Cover the top and both long sides of a plate reader's dark chamber at 40 °C, and carry the optics above it. From the deck under the middle of the eight beams, x toward the door, two end walls 58 mm high fill y -77.7 to 99.7, with upper corners of 3.5 mm radius and outer faces at x -239 and 141; 4 mm inside those faces they have M3 threads at y -68 and 90 and a 3 mm pin at y 74. The read head sends its beams down at 9 mm pitch through 3.2 mm apertures and takes 3 mm pins at (-8.5, ±36) and screws at (-8.5, ±42), a 0.4 kg distributor is screwed on at (-199, -19) and (-181, 19), and sensors of 7 × 13.5 mm reach in at (-50, 56) and (109, 56), each held by two screws that thread into the roof 10 mm either side of its middle in y; all screws are M3; the hood may add 0.1 mm to the beams' sideways play; 800 a year.

One sheet bent to a channel makes roof and sides without a seam for light to enter. I laser-cut it from 3 mm 5052 aluminium, which bends to an inside radius of 3 mm where 6061-T6 could crack, and anodise it black against stray light.

It is 380 mm long and 178 mm wide inside, 0.3 mm clear of the walls on each side. The sides stop 0.5 mm above the deck, so the roof is sure to rest on the end walls; insulation outside can cover that gap.

At the door end a reamed 3.03 mm hole fits the wall's pin. At the other end the pin enters an open slot 3.1 mm wide, which forgives errors in length. Its 0.1 mm of play moves the beams by 0.1 × 137 / 372 = 0.04 mm. The 0.03 mm of play at the door end adds 0.03 × 235 / 372 = 0.02 mm, which makes 0.06 mm of the 0.1 mm allowed. The read head's pins are pressed into the roof.

The beam holes are 5 mm, which leaves 4 mm of metal between them. The sensor openings are 7.6 × 14 mm.

CAD program (OpenSCAD, mm):

```openscad
// Hood. z = 0 is the deck; the middle of the eight beams is at (READ_X, MID_Y).

$fn = 96;

DECK = 60;
DOWEL_TIGHT = 2.98;
DOWEL_SLIP = 3.03;
MID_Y = 126;  // middle of doorway, plate and beams
HOOD_X = [32, 412];
HOOD_Y = [48, 226];
HOOD_Z = 118;
HOOD_T = 3;
END_T = 8;
END_XS = [HOOD_X[0] + END_T / 2, HOOD_X[1] - END_T / 2];
HOOD_SCREWS = [for (x = END_XS, y = [58, 216]) [x, y]];
WALL_DOWELS = [for (x = END_XS) [x, 200]];
PITCH = 9;
STROKE_OUT = 159;
READ_X = 271;
ROWS = [for (k = [0:7]) (k - 3.5) * PITCH];
GUIDE_Y = 182;
CARRIAGE_X = 221;
SENSOR_XS = [CARRIAGE_X, CARRIAGE_X + STROKE_OUT];
SENSOR_HOLES = [-10, 10];
ROTOR_AT = [50, MID_Y];
CUP_FEET = [[-19, 22], [19, 40]];
HEAD_SCREWS = [[-8.5, -42], [-8.5, 42]];
HEAD_DOWELS = [[-8.5, -36], [-8.5, 36]];
CUP_SCREWS = [for (f = CUP_FEET) [ROTOR_AT[0] + f[1], MID_Y + f[0]]];

foot = 0.5;
under = HOOD_Z - DECK;
eps = 0.1;

function span(size, middle = 0) = [middle - size / 2, middle + size / 2];
function shifted(places, by) = [for (p = places) p + by];

through = [under - eps, under + HOOD_T + eps];

// A box from the first z to the second, with upright corners of radius r.
module block(xs, ys, zs, r = 0) {
    translate([xs[0], ys[0], zs[0]])
        linear_extrude(zs[1] - zs[0])
            offset(r = r) offset(delta = -r)
                square([xs[1] - xs[0], ys[1] - ys[0]]);
}

module holes(places, d, zs) {
    for (p = places)
        translate([p[0], p[1], zs[0]])
            cylinder(d = d, h = zs[1] - zs[0]);
}

// Upright outline with its two top corners rounded.
module arch(ys, zs, r) {
    hull() {
        translate([ys[0], zs[0]])
            square([ys[1] - ys[0], 1]);
        for (y = [ys[0] + r, ys[1] - r])
            translate([y, zs[1] - r])
                circle(r);
    }
}

// Sheet of thickness HOOD_T bent over the top, with inner radius HOOD_T.
module sheet() {
    translate([HOOD_X[0], 0, 0])
        rotate([90, 0, 90])
            linear_extrude(HOOD_X[1] - HOOD_X[0])
                difference() {
                    arch([HOOD_Y[0] - HOOD_T, HOOD_Y[1] + HOOD_T],
                         [foot, under + HOOD_T], 2 * HOOD_T);
                    arch(HOOD_Y, [foot - eps, under], HOOD_T);
                }
}

difference() {
    sheet();
    holes(concat(HOOD_SCREWS, CUP_SCREWS, shifted(HEAD_SCREWS, [READ_X, MID_Y])), 3.4, through);
    holes([for (y = ROWS) [READ_X, MID_Y + y]], 5, through);
    holes([WALL_DOWELS[1]], DOWEL_SLIP, through);
    block([0, END_XS[0] + 3], span(3.1, WALL_DOWELS[0][1]), through, 1);
    holes(shifted(HEAD_DOWELS, [READ_X, MID_Y]), DOWEL_TIGHT, through);
    for (x = SENSOR_XS) {
        block(span(7.6, x), span(14, GUIDE_Y), through);
        holes([for (y = SENSOR_HOLES) [x, GUIDE_Y + y]], 3, through);
    }
}
```
